Four small lamp units stand upright at the corners of a robot car's lower deck and shine outward. Each holds two 5 x 5 mm surface-mounted colour LEDs in front and a four-pin header behind (0.64 mm square pins, 2.54 mm pitch), fed with 5 V. The deck is 3.5 mm thick and offers a slot 9 x 1.9 mm with corners of 0.75 mm radius; a 2.5 mm wide cable tie, passing through the deck in front and behind, must hold the unit down. Pupils fit them without soldering, and 8,000 are needed each year.

The circuit board can be its own bracket. A 1.6 mm FR4 board fits the 1.9 mm slot, and an 8 mm wide tab locates it. The tab is 3.3 mm long, so it ends just inside the 3.5 mm deck.

Above the deck the board is 16 x 14 mm, wide enough for two LEDs side by side with 1 mm at each edge. The header's holes sit low, 4.4 mm above the deck, which keeps their solder joints below the LEDs. They are 1 mm, since a 0.64 mm square pin measures 0.9 across its corners.

The tie passes through a 3.5 mm hole placed so that the tight strap lies level with the deck's top and pulls the board straight down. The router can't cut a sharp inner corner, so 1 mm reliefs beside the tab let the shoulders sit flat. The top corners are rounded for fingers.

The part in CadQuery (millimetres):

```python
"""Light board. Lies flat: y runs up from the deck's top at y = 0, and the LEDs sit on the +z face."""

import math
import cadquery as cq

SIDES = (1, -1)  # toward +x, toward -x
TIE_W = 2.5
TIE_HOLE = 3.5
TIE_INSET = math.sqrt(TIE_HOLE**2 - TIE_W**2) / 2  # a strap drawn tight lies this far from the middle of its hole
PCB = 1.6
PITCH = 2.54
PIN_DRILL = 1
LIGHT_W, LIGHT_H, LIGHT_TAB, LIGHT_TAB_H, LIGHT_CORNER = 16, 14, 8, 3.3, 1.5
LIGHT_HEADER_Y = 4.4


def pair(x, y):
    return [(side * x, y) for side in SIDES]


def row(count, pitch=PITCH):
    return [(k - (count - 1) / 2) * pitch for k in range(count)]


tab = cq.Workplane("XY").rect(LIGHT_TAB, 2 * LIGHT_TAB_H).extrude(PCB)

board = (
    cq.Workplane("XY")
    .box(LIGHT_W, LIGHT_H, PCB, centered=(True, False, False))
    .edges("|Z and >Y")
    .fillet(LIGHT_CORNER)
    .union(tab)
    .pushPoints(pair(LIGHT_TAB / 2 + 0.3, 0.2))  # the router's reliefs beside the tab
    .circle(1 / 2)
    .cutBlind(PCB)
    .pushPoints([(0, TIE_INSET)])
    .circle(TIE_HOLE / 2)
    .cutBlind(PCB)
    .pushPoints([(x, LIGHT_HEADER_Y) for x in row(4)])
    .circle(PIN_DRILL / 2)
    .cutBlind(PCB)
)

result = board
```
